- Cools a pump controller's motor electronics and brake resistor. Stopping the pump brings 20 kJ at about 70 W, in air up to 40 °C, with the fan running.
- Datum: centre of its footprint on a flat steel floor; x across, y towards the fan, in mm.
- Floor: M3 screws from below at x ±22, y ±105, reaching 6.2 up.
- On top, all M3: nine flat TO-220 devices at x 16, y −28 to 80, 13.5 apart; board spacers at x ±16, y −54 and 124, and at −16/46; resistor at x ±16, y −121.5 and −86.5; thermostat at x −8 and 16, y −69.5.
- Fan: 60 square, centred at x −3, 37 above the floor, blowing along y.
- Heat limits: the thermostat beside the resistor opens at 70 °C and cuts the brake. The last of the nine devices, at y 80, is a thermostat that opens at 60 °C.
- Room: x −26 to 30, y −132 to 136. The resistor stands 32 high under a lid 107 above the floor.
- 1,000 a year.

The stop lasts 20,000 / 70 = 286 s, so the sink has to store heat as well as shed it. At 50 × 40 × 260 mm it weighs 0.76 kg, and 20 kJ would warm it by 20 / (0.76 × 0.9) = 29 K on average with no air at all.

The resistor's end gets hotter than that. Of the 70 W, 70 × 210 / 260 = 57 W has to flow on along a section of 1,080 mm². At 200 W/mK that takes 57 / (200 × 0.00108) = 260 K/m beside the resistor, falling to nothing at the fan's end, 210 mm away: 27 K in all. The thermostat beside the resistor then lies about 11 K above the average. It would rise 40 K, to 80 °C in 40 °C air, and cut the brake at 70 °C before the pump has stopped.

The fan reduces that; the real rise is to be tested. Measure it at that thermostat, starting with the sink warm from running, before the profile's die is ordered: it must stay below 70 °C in 40 °C air, and the thermostat at y 80 below 60 °C.

It is an extruded 6063 profile, sawn, drilled and tapped. The section is constant, and 1,000 a year uses 260 m of it.

- **Channels:** five, 5.5 mm wide and 34 mm deep, open downwards. The floor closes them into ducts for the fan's air, and the top stays flat for the devices.
- **Top holes:** all 20 lie over channel centres. Each thread runs through the 6 mm base, which is 12 turns of M3, and chips fall out below.
- **Outer fins:** 6.25 mm thick against 2.5 mm for the inner four, because they take the floor screws. Those threads are 8 mm deep for 6.2 mm of screw.

CAD program (build123d, mm):

```python
"""Heat sink."""

from build123d import *

SINK, SINK_SIZE, SINK_BASE, SINK_GAP, SINK_FIN_PITCH, SINK_FEET = (164, 197), (50, 260, 40), 6, 5.5, 8, (44, 210)
SINK_TAP = 8
RESISTOR = (SINK[0], 93)
RESISTOR_PITCH = (32, 35)
CUT_OUT = (168, 127.5)
CUT_OUT_PITCH = 24
INVERTER = (SINK[0], 232)
DEVICE_PITCH = 13.5
DEVICE_HOLE = 16
CUT = Mode.SUBTRACT


def grid(dx, dy, nx=2, ny=2, at=(0, 0)):
    return [(at[0] + dx * (i - (nx - 1) / 2), at[1] + dy * (j - (ny - 1) / 2)) for i in range(nx) for j in range(ny)]


def row(pitch, count=2, at=(0, 0)):
    return grid(pitch, 0, count, 1, at)


def shifted(places, by):
    return [(x + by[0], y + by[1]) for x, y in places]


DEVICES = grid(0, DEVICE_PITCH, 1, 9, (0, -9))  # diode, seven transistors, thermostat
DEVICE_SCREWS = shifted(DEVICES, (DEVICE_HOLE, 0))
INVERTER_HOLES = grid(2 * DEVICE_HOLE, 178) + [(-DEVICE_HOLE, 11)]
RESISTOR_SCREWS, CUT_OUT_SCREWS = grid(*RESISTOR_PITCH, at=RESISTOR), row(CUT_OUT_PITCH, at=CUT_OUT)
SINK_HOLES = shifted(shifted(INVERTER_HOLES + DEVICE_SCREWS, INVERTER) + RESISTOR_SCREWS + CUT_OUT_SCREWS, (-SINK[0], -SINK[1]))


def sink_section():
    width, _, height = SINK_SIZE
    with BuildSketch() as section:
        Rectangle(width, height, align=(Align.CENTER, Align.MIN))
        with Locations(*row(SINK_FIN_PITCH, 5)):
            SlotOverall(2 * (height - SINK_BASE), SINK_GAP, rotation=90, mode=CUT)
        fillet(section.vertices().group_by(Axis.Y)[0] + section.vertices().group_by(Axis.Y)[-1], 0.5)
    return section.sketch


def below(x, y, z=0):
    return Location((x, y, z), (180, 0, 0))


with BuildPart() as sink:
    with BuildSketch(Plane.XZ):
        add(sink_section())
    extrude(amount=SINK_SIZE[1] / 2, both=True)
    with Locations(*[(x, y, SINK_SIZE[2]) for x, y in SINK_HOLES]):
        Hole(1.5, SINK_TAP)
    with Locations(*[below(*p) for p in grid(*SINK_FEET)]):
        Hole(1.5, SINK_TAP)
        Hole(1.25, SINK_TAP + 1.5)

result = sink.part
```
